The front half of a reception robot's head holds the face and takes a visitor's lean of 150 N, straight down on its top, 84 mm ahead of the nodding axis. Measured from that axis, a metal carrier stands 90 mm ahead with screw holes at x ±42, z −47 and x ±47, z 99; the rear half of the head meets it 30 mm ahead, on a rounded outline 256 wide and 223 high; a smoked face window, 234 x 188 mm and 2.1 thick at its edge, closes the front, 101 mm ahead. Behind the window sit a 170 x 130 mm display (lit 160 x 120) centred at z 26, a camera at z 106 and four microphones at z −59, x ±9 and ±27, while a 92 mm neck comes up through the underside as the head nods 15° down and 25° up; indoor use, 1,000 a year.

One moulding can be outer skin, window frame and mounting plate at once, so I choose injection-moulded ABS with 3 mm walls. A floor 2.8 mm thick stands behind the window. Display, camera and microphones fix to its back and look out through a 161 x 121 mm opening, a 7 mm hole and four 2.5 mm sound ports. The window sits in a rebate 2.2 mm deep, inside a 3 mm rim.

Four bosses on the floor meet the carrier. With the head level, the visitor's 150 N acts only 6 mm from their ends, measured front to back. With the head nodded 15° down, it pulls on each upper screw with 150 N × sin 15° × 178 mm / (2 × 146 mm) = 24 N, which is still little. Their core holes run right through the floor, which gives the screws all the depth there is, and the window covers them.

A raised pad round the sound ports brings the microphones' seals up to the window. At the rear edge a 1.4 mm lip laps over the other half. The underside is cut open round the neck, up to 94 mm ahead of the axis, so the head can nod.

The model, in build123d:

```python
"""Head front."""

import math
from functools import cache
from build123d import *

PILOT_29 = 2.3
WALL, LAP = 3, 3  # mouldings, and the depth of the head's lap seam
FRONT = -1
NECK_D = 92
FACE_Y, HEAD_SEAM = -101, -30
HEAD_FRONT_ROWS = [(FACE_Y, 120, 74, 120, 3.2, 2.8), (-96, 123, 76, 124, 3.15, 2.8), (-84, 125, 77, 131, 3, 2.78), (-58, 127, 78, 141, 2.85, 2.76),
                   (HEAD_SEAM, 128, 79, 144, 2.8, 2.76)]
HEAD_REAR_ROWS = [HEAD_FRONT_ROWS[-1], (0, 126, 72, 143, 2.7, 2.35), (32, 118, 58, 138, 2.55, 2.1), (60, 101, 38, 125, 2.4, 2.1),
                  (82, 76, 14, 105, 2.25, 2.1), (97, 45, -10, 81, 2.1, 2.1), (103, 16, -33, 59, 2, 2)]
GLASS_RIM, GLASS_T, FACE_FLOOR = 3, 2.2, -96
FACE_LIT = (160, 120)
DISPLAY_Z = 26
HEAD_CAMERA_Z = 106
MICROPHONE_Z = -59
MICROPHONE_XS = (-27, -9, 9, 27)
SEAL_PAD = 0.9
SEAL_LEAN = 7
CARRIER_Y = -90
CHIN_SCREWS, BROW_SCREWS = [(x, -47) for x in (-42, 42)], [(x, 99) for x in (-47, 47)]
FACE_SCREWS = CHIN_SCREWS + BROW_SCREWS
X = Vector(1, 0, 0)
Y = Vector(0, 1, 0)


def polar(radius, degrees):
    return radius * math.cos(math.radians(degrees)), radius * math.sin(math.radians(degrees))


def across_y(y):
    """The plane at y on which sketches have their x and z; it extrudes toward -y."""
    return Plane.XZ.offset(-y)


def cone(at, way, d, length, draft=0.0):
    """A pin that starts at a point with diameter d and widens by its draft along way."""
    plane = Plane(at, z_dir=way)
    return Solid.make_cone(d / 2, d / 2 + length * math.tan(math.radians(draft)), length, plane) if draft else Solid.make_cylinder(d / 2, length, plane)


def smooth(rows, count):
    """Rows at even steps on fair curves through the given ones."""
    steps = [math.dist(a, b) for a, b in zip(rows, rows[1:])]
    rates = [[(v - u) / h for u, v in zip(a, b)] for a, b, h in zip(rows, rows[1:], steps)]
    inner = [[2 * p * q / (p + q) if p * q > 0 else 0 for p, q in zip(a, b)] for a, b in zip(rates, rates[1:])]
    slopes, out = [rates[0], *inner, rates[-1]], []
    for i in range(count):
        s, k = i * sum(steps) / (count - 1), 0
        while k < len(steps) - 1 and s > steps[k]:
            s, k = s - steps[k], k + 1
        t, h = s / steps[k], steps[k]
        out.append([(1 + 2 * t) * (1 - t) ** 2 * a + t * (1 - t) ** 2 * h * p + t * t * (3 - 2 * t) * b + t * t * (t - 1) * h * q
                    for a, b, p, q in zip(rows[k], rows[k + 1], slopes[k], slopes[k + 1])])
    return out


def slopes_of(rows, k):
    before, after = rows[max(k - 1, 0)], rows[min(k + 1, len(rows) - 1)]
    return [(b - a) / (after[0] - before[0]) for a, b in zip(before, after)]


def hollow(rows, wall, sizes=1):
    """The rows of the room inside a wall: each row is a place along the loft, that many outward sizes, and what else it needs."""
    out = []
    for k, row in enumerate(rows):
        slopes = slopes_of(rows, k)[1:1 + sizes]
        mean = sum(slopes) / sizes
        shift = wall * mean / math.hypot(1, mean)
        out.append([row[0] + shift, *(r + s * shift - wall * math.hypot(1, s) for r, s in zip(row[1:], slopes)), *row[1 + sizes:]])
    return out


def ring(points):
    return Wire([Edge.make_spline([Vector(p) for p in points], periodic=True, parameters=list(range(len(points) + 1)))])


def head_ring(row, inset=0.0):
    y, half, below, above, upper, lower = row
    points = []
    for i in range(32):
        c, s = polar(1, 360 * i / 32)
        n = upper if s > 0 else lower
        r = (abs(c) ** n + abs(s) ** n) ** (-1 / n)
        points.append(((half - inset) * r * c, y, (above - below) / 2 + ((above + below) / 2 - inset) * r * s))
    return ring(points)


@cache
def head_body(side, inset):
    rows = smooth(HEAD_FRONT_ROWS, 11) if side == FRONT else smooth(HEAD_REAR_ROWS, 21)
    return Solid.make_loft([head_ring(row) for row in hollow(rows, inset, 3)])


def head_prism(row, inset, y0, y1):
    return Solid.extrude(Face(head_ring((y0, *row[1:]), inset)), Y * (y1 - y0))


def neck_opening():
    """The room for the neck in the head's underside; it runs on into the rear half. At 15 degrees down its front edge stands 25 mm from the neck, but the cover screwed on behind the chin leaves a finger only 22."""
    with BuildPart() as room:
        with BuildSketch(Plane.XY.offset(-100)) as outline:
            right = [(NECK_D / 2 + 3.5, FACE_FLOOR + 2), (NECK_D / 2 + 5, HEAD_SEAM), (NECK_D / 2 + 2, 70)]
            Polygon(*right, *[(-x, y) for x, y in right[::-1]], align=None)
            fillet(outline.vertices().group_by(Axis.Y)[0], 10)
            fillet(outline.vertices().group_by(Axis.Y)[-1], NECK_D / 2)
        extrude(amount=88)
    return room.part


def screw_boss(at, way, pilot=PILOT_29, depth=9, length=30):
    """A boss for a tapping screw, from its free end toward the wall: the post, and its core hole."""
    return cone(at, way, 2 * pilot + 2, length, 0.7), [cone(at, way, pilot + 0.1, depth, -0.55)]


def face_bosses():
    return [screw_boss((x, CARRIER_Y, z), -Y, depth=10, length=7) for x, z in FACE_SCREWS]


def seal_seat(x):
    """Where a sound port's seal lies, level with the glass before it."""
    return Plane((x, FACE_Y + GLASS_T - SEAL_PAD, MICROPHONE_Z), x_dir=X, z_dir=(0, *polar(-1, SEAL_LEAN)))


@cache
def make_head_front():
    with BuildPart() as pad:
        with BuildSketch(across_y(FACE_Y + GLASS_T)), Locations((0, MICROPHONE_Z)):
            SlotCenterToCenter(MICROPHONE_XS[-1] - MICROPHONE_XS[0], 8)
        extrude(amount=2 * SEAL_PAD, taper=5)
        split(bisect_by=seal_seat(0), keep=Keep.BOTTOM)
    with BuildPart() as room:
        add(head_body(FRONT, WALL))
        split(bisect_by=across_y(FACE_FLOOR), keep=Keep.BOTTOM)
    with BuildPart() as shell:
        add(head_body(FRONT, 0))
        add(room.part, mode=Mode.SUBTRACT)
        add(head_prism(HEAD_FRONT_ROWS[0], GLASS_RIM, FACE_Y - 1, FACE_Y + GLASS_T), mode=Mode.SUBTRACT)  # rebate for the glass
        add(head_prism(HEAD_FRONT_ROWS[-1], 1.4, HEAD_SEAM - LAP, HEAD_SEAM + 1), mode=Mode.SUBTRACT)  # lap seam
        add(neck_opening(), mode=Mode.SUBTRACT)
        add([pad.part, *(post for post, _ in face_bosses())])
        with BuildSketch(across_y(FACE_FLOOR + 1)):
            with Locations((0, DISPLAY_Z)):
                RectangleRounded(FACE_LIT[0] + 1, FACE_LIT[1] + 1, 1)
            with Locations((0, HEAD_CAMERA_Z)):
                Circle(3.5)
            with Locations(*[(x, MICROPHONE_Z) for x in MICROPHONE_XS]):
                Circle(1.25)  # sound ports
        extrude(amount=6, mode=Mode.SUBTRACT)
        add([cut for _, cuts in face_bosses() for cut in cuts], mode=Mode.SUBTRACT)
    return shell.part


result = make_head_front()
```
